Output flange of a palletizing robot's wrist, between gearbox and gripper. Datum: the tool face, z up, in mm.

- Below: any gripper to ISO 9409-1-125-6-M10, so 80 centring bore, six M10 on 125 and a 10 dowel on the same circle.
- Above: the gearbox's turning output, 148 across with a 66 hollow, face at z 30 with a 72 x 2 O-ring sunk in it to seal on the flange, six M10 on 106. Its fixed case, 182 across, starts at z 38 and must not be touched.
- The middle takes a tube of 40 diameter for air and signals, pressed in from above, down to z 10.
- The gearbox's grease collects on top of the flange and must be drained from the side.
- For zeroing, a gauge needs a 6 pin hole in the rim.
- Load: 130 kg hanging, 0.7 kN m of tilt, 1.1 kN m of torque.
- Dust. 300 flanges a year.

Everything that must run true is round: the 80 bore below, the 40 bore for the tube, and a 148 recess that fits over the gearbox's output. Turning makes them all, from C45, which holds threads that see many gripper changes. The steel is blackened.

The disc is 160 across and 35 high. Its rim rises 5 mm past the output's face to centre it, and still leaves 3 mm to the fixed case.

Both screw circles share the disc. The gearbox's screws go in from below, with heads sunk 11 so that the gripper seats flat. They are turned 15° from the tool threads, which leaves nearly 4 mm of metal between an 18 counterbore and an M10 thread. The tool threads go right through the 30 mm body.

An 8 hole in the upper face meets a 6 hole from the rim, closed by an M10 plug in a small sunk face. The gauge's hole is opposite, reamed 8 deep.

The model, in FreeCAD:

```python
"""Tool flange."""

import math
import FreeCAD as App
import Part
from FreeCAD import Vector


def polar(r, angle, about=(0, 0)):
    return (about[0] + r * math.cos(math.radians(angle)), about[1] + r * math.sin(math.radians(angle)))


def circle(d, count, start=0, about=(0, 0)):
    return [polar(d / 2, start + 360 * k / count, about) for k in range(count)]


LEAD_IN = 0.8
EDGE = 0.8
PITCH = 1.5  # M10
CLEAR = 11
SUNK = 18  # counterbores
TOOL_DOWN = 200
CARRIER, CARRIER_HOLES = 148, circle(106, 6, 15)
FLANGE_ZERO_HIGH = 18
WRIST_FACE = -170
TOOL_SCREWS, TOOL_DOWEL, TOOL_PILOT = circle(125, 6), polar(62.5, 90), 80  # ISO 9409-1-125-6-M10
FLOOR = TOOL_DOWN + WRIST_FACE
OVER = 1  # how far the tools stand out of the part


def spun(points, mouth=Vector(0, 0, 0), out=Vector(0, 0, 1)):
    """A solid of revolution through (radius, z) points, with its origin at mouth and its z along out."""
    corners = [Vector(r, 0, z) for r, z in points]
    face = Part.Face(Part.makePolygon(corners + corners[:1]))
    solid = face.revolve(Vector(0, 0, 0), Vector(0, 0, 1), 360)
    if solid.Volume < 0:
        solid.reverse()
    solid.Placement = App.Placement(mouth, App.Rotation(Vector(0, 0, 1), out))
    return solid


def seat(d, depth, mouth, out, point=0):
    """A bore to H7, with a lead-in; point is the height of the drill's point."""
    r = d / 2
    return spun([(0, OVER), (r + LEAD_IN + OVER, OVER), (r, -LEAD_IN), (r, -depth), (0, -depth - point)], mouth, out)


def drill(d, depth, p):
    """A hole from the tool's face upward."""
    return Part.makeCylinder(d / 2, depth + OVER, Vector(p[0], p[1], -OVER))


# Standing corners are chamfered.
outside = [(80 - EDGE, 0), (80, EDGE), (80, 35 - EDGE), (80 - EDGE, 35)]
inside = [
    (TOOL_PILOT / 2 + EDGE, 0), (TOOL_PILOT / 2, EDGE), (TOOL_PILOT / 2, 8),
    (20 + EDGE, 8), (20, 8 + EDGE), (20, FLOOR - EDGE), (20 + EDGE, FLOOR),
    (CARRIER / 2, FLOOR), (CARRIER / 2, 35 - EDGE), (CARRIER / 2 + EDGE, 35),
]
body = spun(outside + inside[::-1])

# Tool screws and dowel
tools = [drill(10, FLOOR + OVER, p) for p in TOOL_SCREWS]
tools.append(seat(10, 12, Vector(*TOOL_DOWEL, 0), Vector(0, 0, -1)))

# Counterbored clearance holes
for p in CARRIER_HOLES:
    tools.append(drill(SUNK, 11, p))
    tools.append(drill(CLEAR, FLOOR + OVER, p))

# Drain: spot face, tapped hole and a long drill hole that ends in the drill's point
core = 5 - PITCH / 2
end = 2 + 10 + 3 * PITCH
tools.append(spun([
    (0, OVER), (8, OVER), (8, -2),
    (5, -2), (5, -12), (core, -12), (core, -end),
    (3, -end - 0.36 * (core - 3)), (3, -54), (0, -54 - 0.6 * 3),
], Vector(0, -80, 19), Vector(0, -1, 0)))
tools.append(spun([(0, OVER), (4, OVER), (4, -13), (0, -13 - 0.6 * 4)], Vector(0, -27, FLOOR)))

# A blind seat that is drilled and reamed in a jig, and ends in the drill's point
tools.append(seat(6, 8, Vector(0, 80, FLANGE_ZERO_HIGH), Vector(0, 1, 0), 0.6 * 3))

for tool in tools:
    body = body.cut(tool)

result = body.removeSplitter()
Part.show(result)
```
